A sealed motor can needs its end closed for good against glycerine at 3.7 kPa. The same piece must keep the motor from sliding back off its front seat.

The can's mouth is 12.3 × 10.3 mm inside and 14.7 × 12.7 mm outside, with 1.2 mm outer corners. Measure from the mouth's plane into the can. The motor's back, 12 mm wide in x and flat-sided at y ±5, stands at 6 mm. Two solder tags hang from it at x ±4, 3 mm long. Between and below them is a capacitor, 4 mm wide in x and 2.4 mm in y, that reaches down to 0.5 mm. Wires run from the tags out through the can's x sides at 3.5 mm. Touch none of these. The closed can lies in a seat of 15.1 × 13.1 mm, which ends 1.4 mm outside the mouth's plane. We make three sets a year.

The tags and wires fill the middle and the x sides, so only the two y sides are free to hold the motor. Two posts stand there, 6 mm wide and 1.2 mm thick. They are 5.9 mm high, which leaves 0.1 mm to the motor's back, so the lid seats on the can and not on the motor. They stand 7.7 mm apart, well clear of the 2.4 mm capacitor.

A 1.2 mm flange covers the can's rim, and a hollow spigot 1.5 mm high enters the mouth with 0.1 mm a side for glue. The joint is never opened, so it needs no screws or gasket.

Resin is tight where a filament print is not. The lid is printed on its flange, with the posts upright.

The part in CadQuery (millimetres):

```python
"""Can lid. Its flange lies under z = 0."""

import cadquery as cq

LEAD_IN = 0.3  # chamfer on the posts' outer top edges
MOTOR_W, MOTOR_H, MOTOR_GEARS, MOTOR_CAN = 12, 10, 9, 15
MOTOR_PLAY, CAN_WALL, CAN_DEPTH = 0.15, 1.2, 30
CAN_IN = MOTOR_W + 2 * MOTOR_PLAY, MOTOR_H + 2 * MOTOR_PLAY
CAN_OUT = CAN_IN[0] + 2 * CAN_WALL, CAN_IN[1] + 2 * CAN_WALL
LID_T, LID_RIM, LID_WALL, LID_GAP, LID_POST_W = 1.2, 1.5, 1.2, 0.1, 6  # its two posts keep the motor forward
UP = True, True, False

spigot = [size - 2 * LID_GAP for size in CAN_IN]
lid = cq.Workplane("XY").rect(*CAN_OUT).extrude(-LID_T).edges("|Z").fillet(CAN_WALL)
lid = lid.union(cq.Workplane("XY").box(*spigot, LID_RIM, centered=UP))
post = CAN_DEPTH - MOTOR_GEARS - MOTOR_CAN - LID_GAP
posts = (
    cq.Workplane("XY")
    .box(LID_POST_W, spigot[1], post, centered=UP)
    .faces(">Z")
    .edges("|X")
    .chamfer(LEAD_IN)
)
inside = cq.Workplane("XY").box(*[size - 2 * LID_WALL for size in spigot], post, centered=UP)

result = lid.union(posts).cut(inside)
```
